Three motor leads leave a drone motor through an opening in its base's rim, and this part closes that opening against rain and holds the leads. Heights are from the opening's floor and radii from the motor's axis. The opening is 14.4 mm wide and open at the top, in a wall from radius 20.2 to 22.5 mm that is 5.9 mm high, with a lip inside radius 21.15 mm that rises to 6.8 mm. A cooling groove 1.2 mm deep runs round the wall's outside from 3.6 to 5 mm. Below 2.7 mm the wall ends at 20.75 mm; the dish behind it has its floor at 3.2 mm.

The sleeved leads are 2.9 mm thick, 4 mm apart, with centres at 2.1 mm. Behind the opening they thicken to 3.2 mm over their splices, which reach radius 19.8 mm. Above it turns a steel ring, 43.1 mm inside and 45 mm outside, from 6.4 mm up; magnets inside the ring start at 7.3 mm. Nothing may touch the rotor, even if a lead is tugged. Expect wet, dust and up to 130 °C; 3,000 are needed a year.

The seal has to be soft, weatherproof and heat-proof, so it is moulded in EPDM. Its holes are 2.6 mm on 2.9 mm sleeves, so it seals on the leads by squeeze. It is 14.7 mm wide in the 14.4 mm opening, but that squeeze is only 2%, and the floor has none. So it is bonded to the floor and both sides with primer and a flexible epoxy for 150 °C, which seals it there.

An outer flange 0.9 mm thick overlaps the opening by 1.2 mm a side and stops it being pushed in. Two ears hook behind the wall and stop a tugged lead from pulling it out. Only the bond stops a lead tugged towards the rotor from lifting it, so it mustn't be fitted dry.

Its top follows the rim and the lip, so the splash barrier runs on across the opening. Rubber moves more than metal, so both levels lie 0.3 mm lower than the wall beside them, which leaves 0.8 mm under the turning ring and under the magnets. The mould parts at the top of the flange, and one side core with three pins forms the lead holes.

The model, in build123d:

```python
"""Grommet. Fills the notch in the base's rim and grips the three leads; z = 0 is the notch's floor.

The base's own heights, such as RIM_H and LEAD_H, count from its mounting face, WELL_FLOOR lower.
"""

from build123d import *

BODY_D = 45
RING_BORE = 43.1
PAD_H = 3
HEEL_H = 1.7
BASE_FIN, BASE_GROOVE = 0.9, 1.4
RIM_Z = PAD_H + HEEL_H
RIM_H = RIM_Z + 2 * BASE_FIN + BASE_GROOVE
DISH_D = 40.4
DISH_R = 0.5
TROUGH_Z = 5.2
LIP_D, LIP_H = RING_BORE - 0.8, RIM_H + 0.9  # stepped gap inside the ring
WELL_W = 14.4
WELL_FLOOR = 2
LEAD_D, LEAD_H, LEAD_PITCH = 2.2, 4.1, 4  # 18 AWG silicone wire, and where it lies in the base
SEAL_WALL = 0.35
GROMMET_FLANGE, GROMMET_EAR, GROMMET_BACK_D = 0.9, 1.2, 39.6  # the splices stop against its back
GROMMET_W, GROMMET_HOLE = WELL_W + 0.3, LEAD_D + 2 * SEAL_WALL - 0.3  # as moulded: tight in the notch and on the sleeved leads
GROMMET_GAP = 0.3  # it stands this much further from the rotor than the base does
GROMMET_H = RIM_H - GROMMET_GAP - WELL_FLOOR

flange_w, ear_z, top = WELL_W + 2 * GROMMET_EAR, TROUGH_Z + DISH_R - WELL_FLOOR, LIP_H - GROMMET_GAP - WELL_FLOOR

def arc_block(inner_d, outer_d, width, z):
    with BuildSketch(Plane.XY.offset(z)) as block:
        Circle(outer_d / 2)
        Circle(inner_d / 2, mode=Mode.SUBTRACT)
        Rectangle(BODY_D, width, align=(Align.MIN, Align.CENTER), mode=Mode.INTERSECT)
    return block.sketch

with BuildPart() as grommet:
    extrude(arc_block(GROMMET_BACK_D, BODY_D, GROMMET_W, 0), amount=GROMMET_H)
    extrude(arc_block(BODY_D, BODY_D + 2 * GROMMET_FLANGE, flange_w, 0), amount=GROMMET_H)
    # the base's lip runs on across it
    extrude(arc_block(GROMMET_BACK_D, LIP_D - 2 * GROMMET_GAP, GROMMET_W, 0), amount=top)
    # two ears hook behind the rim
    with BuildSketch(Plane.XY.offset(ear_z)):
        add(arc_block(DISH_D - 2 * GROMMET_FLANGE, DISH_D, flange_w, 0))
        Rectangle(BODY_D, WELL_W - 2 * GROMMET_FLANGE, mode=Mode.SUBTRACT)
    extrude(amount=top - ear_z)
    with BuildSketch(Plane.YZ):
        with Locations((0, LEAD_H - WELL_FLOOR)):
            with GridLocations(LEAD_PITCH, 0, 3, 1):
                Circle(GROMMET_HOLE / 2)
    extrude(amount=BODY_D, mode=Mode.SUBTRACT)

result = grommet.part
```
